The shin of a walking robot ends in a fork round the ankle's drive, and this is the fork's driven side. It lies on the drive's output face, 26 mm from the fork's middle plane. That face has a 12 mm pilot bore 2.5 mm deep, six M3 threads on a 23 mm circle and, between them, three 3 mm dowels that stand 4 mm proud. A bridge closes the fork 35 mm above the ankle axis; two M3 screws come down through it, 10 mm to either side of that axis and 29 mm from the middle plane. The drive pushes with up to 18 Nm. The drive's fixed front ends 1 mm below the face. We need 300 a year.

Everything happens in one plane, so the cheek is a flat plate: a round end of 16.5 mm radius about the axis, running on 33 mm wide to the bridge. It is 6 mm thick, which puts the bridge's screws in the middle of its end face with 1.5 mm of metal on either side.

At 18 Nm the section through those two threaded holes sees about 18 MPa. The screw on the pulled side takes about 640 N, or 127 MPa in an M3. That is why the threads are 6.8 mm deep and the plate is 7075.

A 2 mm high pilot centres the cheek on the output. The dowel holes are 0.1 mm wide of their pins, so they set the angle without fighting the pilot. Pilot, dowel holes and outline are milled in one set-up, and the screws are countersunk.

The part in CadQuery (millimetres):

```python
"""Ankle drive cheek. The origin is on the ankle axis in the fork's middle plane; x points up to the bridge, z out along the axis."""

import cadquery as cq

PILOT_DEPTH = 2.5
LEAD_IN = 0.3
PILOT_PLAY = 0.02
DOWEL_PLAY = 0.1

# The leg module's output
FACE = 26  # centre to output face
FLANGE = 30
BOLT_CIRCLE = 23
PILOT = 12
DOWEL = 3
DOWELS = 3
SCREW = 3
CHEEK = 6
OUTSIDE = FACE + CHEEK

ANKLE_FORK = 35
ANKLE_FLANGE = 6
ANKLE_SCREW_LENGTH = 12

CLEARANCE = 3.4
PITCH = 0.5
TAP_RUN_OUT = 1.6  # pitches of drilled hole under a blind thread

radius = FLANGE / 2 + 1.5
tip = FACE - PILOT_DEPTH + 0.5
depth = round(ANKLE_SCREW_LENGTH - ANKLE_FLANGE + TAP_RUN_OUT * PITCH, 1)
tap_spots = [(10, 0), (-10, 0)]

# A round end about the origin that runs on to the bridge
cheek = (
    cq.Workplane("XY", origin=(0, 0, FACE))
    .moveTo(0, radius)
    .lineTo(ANKLE_FORK, radius)
    .lineTo(ANKLE_FORK, -radius)
    .lineTo(0, -radius)
    .threePointArc((-radius, 0), (0, radius))
    .close()
    .extrude(CHEEK)
)

pilot = (
    cq.Workplane("XY", origin=(0, 0, tip))
    .circle((PILOT - PILOT_PLAY) / 2)
    .extrude(FACE - tip)
    .faces("<Z")
    .chamfer(LEAD_IN)
)

# Screw and dowel holes; the pilot centres the cheek, and the dowels only clock it
result = (
    cheek.union(pilot)
    .faces(">Z")
    .workplane(origin=(0, 0, OUTSIDE))
    .polarArray(BOLT_CIRCLE / 2, 30, 360, 6)
    .cskHole(CLEARANCE, 2.24 * SCREW, 90)
    .polarArray(BOLT_CIRCLE / 2, 0, 360, DOWELS)
    .hole(DOWEL + DOWEL_PLAY)
)

# Blind threads for the bridge's screws
result = (
    result.faces(">X")
    .workplane(origin=(ANKLE_FORK, 0, FACE + CHEEK / 2))
    .pushPoints(tap_spots)
    .hole(SCREW, depth)
    .pushPoints(tap_spots)
    .hole(SCREW - PITCH, depth + TAP_RUN_OUT * PITCH)
)
```
